Inside a robot's turret, a 46 mm cable bundle rises close beside a swinging crank. Something must stand between them and hold the bundle. Datum: x and y from the turret's turning axis, z from a flat pad on the turret's floor.
- Pad: two M8 threads, 14 mm deep, at (92, 4.5) and (120, 4.5).
- Crank: its pin's end cap and screw head sweep the space above y = −8, out to 455 mm from a centre at x = 370, z = 550.
- Bundle: it runs on the −y side in a bought clamp, whose seat is at y = −26.5, centred on x = 34, z = 225. The clamp's foot is 94 high and 40 wide, with two M8 screws 70 mm apart, one above the other.
- The moving bundle pulls up to 300 N sideways at the clamp.
- One per robot, 600 a year.

Between the crank's screw head at y = −8 and the clamp's seat at y = −26.5 there is 18.5 mm. A 10 mm plate with its far face on the seat plane leaves 8.5 mm of air, and is thick enough to tap M8 for the clamp.

The guard is one piece of S235, laser-cut and bent once into a foot and an upright. The inside radius is 12.5 mm, as a plate this thick needs. The foot has two clearance holes over the pad's threads. Their edges lie only 4 mm from the bend, which would pull them out of round, so they are drilled after bending.

A neck 52 mm wide rises from the foot. At 300 N it bears 300 × 215 / (52 × 10²/6) = 74 MPa, well under yield. Above it the plate widens to span x = 10 to 175 and runs up to z = 390 at x = 175 and z = 410 at x = 10, so it backs the whole clamp foot. It also screens the bundle where the pin's axis passes. This runs 400 mm from the crank's centre, and crosses the bundle's middle, x = 34, at z = 550 − √(400² − 336²) = 333, and its edge, x = 11, at z = 550 − √(400² − 359²) = 374. With the upper corner cut off from x = 85, z = 390 to x = 10, z = 290, the plate would begin only at x = 42 at z = 333, and leave the bundle's middle bare. Its corners are rounded, since cables lie against them.

The model, in build123d:

```python
"""Cable guard. The pad, the brief's z = 0, lies at z = 400 here; x and y are the brief's."""

import math
from functools import cache
from typing import NamedTuple
from build123d import *

X, Y, Z = Vector(1, 0, 0), Vector(0, 1, 0), Vector(0, 0, 1)
PITCH = {3: 0.5, 4: 0.7, 5: 0.8, 6: 1, 8: 1.25, 10: 1.5, 12: 1.75, 16: 2, 20: 2.5}
TAP_DRILL = {3: 2.5, 4: 3.3, 5: 4.2, 6: 5, 8: 6.8, 10: 8.5, 12: 10.2, 16: 14, 20: 17.5}
CLEAR = {3: 3.4, 4: 4.5, 5: 5.5, 6: 6.6, 8: 9, 10: 11, 12: 13.5, 16: 17.5, 20: 22}
SINK = {6: 11, 8: 15, 10: 18, 12: 20, 16: 26, 20: 33}


def level(axis, s=0):
    """The plane square to X, Y or Z at s; its coordinates are (y, z), (x, z) or (x, y). An axis may also slant between X and Z; y then comes first."""
    if axis.X and axis.Z:
        return Plane(axis * s, Y, axis)
    return Plane.YZ.offset(s) if axis.X else Plane.XZ.offset(-s) if axis.Y else Plane.XY.offset(s)


def points(axis, s, pairs):
    return [level(axis, s).from_local_coords(p) for p in pairs]


def polar(r, angle, centre=(0, 0)):
    return centre[0] + r * math.cos(math.radians(angle)), centre[1] + r * math.sin(math.radians(angle))


def ring(d, count, start=0, centre=(0, 0)):
    return [polar(d / 2, start + 360 * k / count, centre) for k in range(count)]


class Holes(NamedTuple):
    """Holes whose mouths lie at s on a face that looks along out."""
    name: str
    out: Vector
    s: float
    pattern: list
    d: float
    depth: float
    kind: str = "drill"  # drill (through), blind, ream, tap (blind) or tap through
    sink: tuple = ()  # counterbore or spot face over the mouth: diameter, height
    way: float = 0  # the tap drill goes on to this depth, as a passage

    @property
    def mouths(self):
        return points(self.out, self.s, self.pattern)


def clearance(name, out, s, pattern, size, depth, sunk=0):
    return Holes(name, out, s, pattern, CLEAR[size], depth, "drill", (SINK[size], sunk) if sunk else ())


def tapped(name, out, s, pattern, size, depth, through=False, sink=()):
    return Holes(name, out, s, pattern, size, depth, "tap through" if through else "tap", sink)


GUARD_THICK, GUARD_Y, GUARD_Z, GUARD_BOLTS = 10, -21.5, 400, [(92, 4.5), (120, 4.5)]
GUARD_CLAMP = (34, GUARD_Y - GUARD_THICK / 2, 625)
CLAMP_PITCH = 70


def outline(corners, plane=Plane.XY):
    """A sketch through corners (u, v) or (u, v, radius)."""
    with BuildSketch(plane) as sketch:
        Polygon(*[c[:2] for c in corners], align=None)
        for u, v, r in (c for c in corners if len(c) > 2 and c[2]):
            fillet(sketch.vertices().sort_by_distance((u, v, 0))[0], r)
    return sketch.sketch


def discs(centres, d, plane):
    with BuildSketch(plane) as sketch:
        with Locations(*centres):
            Circle(d / 2)
    return sketch.sketch


def prism(corners, axis, s0, s1, mode=Mode.ADD, taper=0):
    extrude(outline(corners, level(axis, s0)), abs(s1 - s0), dir=axis * math.copysign(1, s1 - s0), taper=taper, mode=mode)


def turned(profile, axis=Z, centre=(0, 0), mode=Mode.ADD):
    """Revolves corners (radius, distance along axis)."""
    plane = level(axis)
    origin = plane.from_local_coords(centre)
    revolve(outline(profile, Plane(origin, plane.x_dir, plane.x_dir.cross(axis))), Axis(origin, axis), mode=mode)


def bend_radius(t):
    return t if t < 6 else 1.25 * t


def folded(line, t):
    """The corners of a strip of thickness t that is bent along a centre line."""
    ways = [(Vector(b) - Vector(a)).normalized() for a, b in zip(line, line[1:])]
    sides = {1: [], -1: []}
    for p, a, b in zip(line, ways[:1] + ways, ways + ways[-1:]):
        across, turn = Z.cross(a + b) / (1 + a.dot(b)), a.cross(b).Z
        for side, corners in sides.items():
            q = Vector(p) + across * (side * t / 2)
            corners.append((q.X, q.Y, 0 if abs(turn) < 1e-6 else bend_radius(t) + t * (turn * side < 0)))
    return sides[1] + sides[-1][::-1]


def drill_depth(h):
    """How deep the drill's full diameter goes."""
    return h.way or h.depth + (3 * PITCH[h.d] if h.kind == "tap" else 0.5 if h.kind == "ream" else 0)


def drill_size(h):
    return TAP_DRILL[h.d] if h.kind.startswith("tap") else h.d - 0.2 if h.kind == "ream" else h.d


def machined(seats=(), holes=()):
    """Cuts seats and holes into the part that is being built."""
    for seat in seats:
        with BuildSketch(level(seat.out, seat.s)) as sketch:
            a, b = Vector(seat.centre), Vector(seat.to or seat.centre)
            if seat.to:
                SlotCenterPoint((a + b) / 2, b, seat.d)
            else:
                with Locations(a):
                    Circle(seat.d / 2)
                    if seat.kind == "spigot":
                        Circle(seat.cored / 2, mode=Mode.SUBTRACT)
        extrude(sketch.sketch, seat.rise, dir=seat.out, mode=Mode.SUBTRACT)
        if seat.lead:
            (r, into), mouth = (seat.cored / 2, -1) if seat.kind == "spigot" else (seat.d / 2, 1), seat.s * sum(seat.out) + seat.rise - 1
            turned([(r - into, mouth - seat.lead - 1), (r + into * (seat.lead + 0.5), mouth + 0.5), (r - into, mouth + 0.5)], seat.out, seat.centre, Mode.SUBTRACT)
    for h in holes:
        plane = level(h.out, h.s)
        if h.sink:
            extrude(discs(h.pattern, h.sink[0], plane), h.sink[1], dir=h.out, mode=Mode.SUBTRACT)
        extrude(discs(h.pattern, h.d, plane), h.depth, dir=-h.out, mode=Mode.SUBTRACT)
        if h.kind == "blind":
            floor = h.s * sum(h.out) - h.depth
            turned([(0, floor), (h.d / 2, floor), (0, floor - 0.3 * h.d)], h.out, h.pattern[0], Mode.SUBTRACT)
        if drill_depth(h) > h.depth:
            extrude(discs(h.pattern, drill_size(h), plane), drill_depth(h), dir=-h.out, mode=Mode.SUBTRACT)


CABLE_GUARD_HOLES = [tapped("clamp screws", -Y, GUARD_CLAMP[1], ring(CLAMP_PITCH, 2, 90, GUARD_CLAMP[::2]), 8, GUARD_THICK, True),
                     clearance("foot screws", -Z, GUARD_Z, GUARD_BOLTS, 8, GUARD_THICK)]


@cache
def make_cable_guard():
    """Keeps the harness out of the crank's way."""
    half = GUARD_THICK / 2
    with BuildPart() as part:
        prism(folded([(GUARD_Y + 44, GUARD_Z + half), (GUARD_Y, GUARD_Z + half), (GUARD_Y, 450)], GUARD_THICK), X, 80, 132)
        prism([(80, 440), (132, 440), (175, 560, 30), (175, 790, 10), (10, 810, 20), (10, 560, 20), (80, 520, 10)], Y, GUARD_Y - half, GUARD_Y + half)
        machined(holes=CABLE_GUARD_HOLES)
    return part.part


result = make_cable_guard()
```
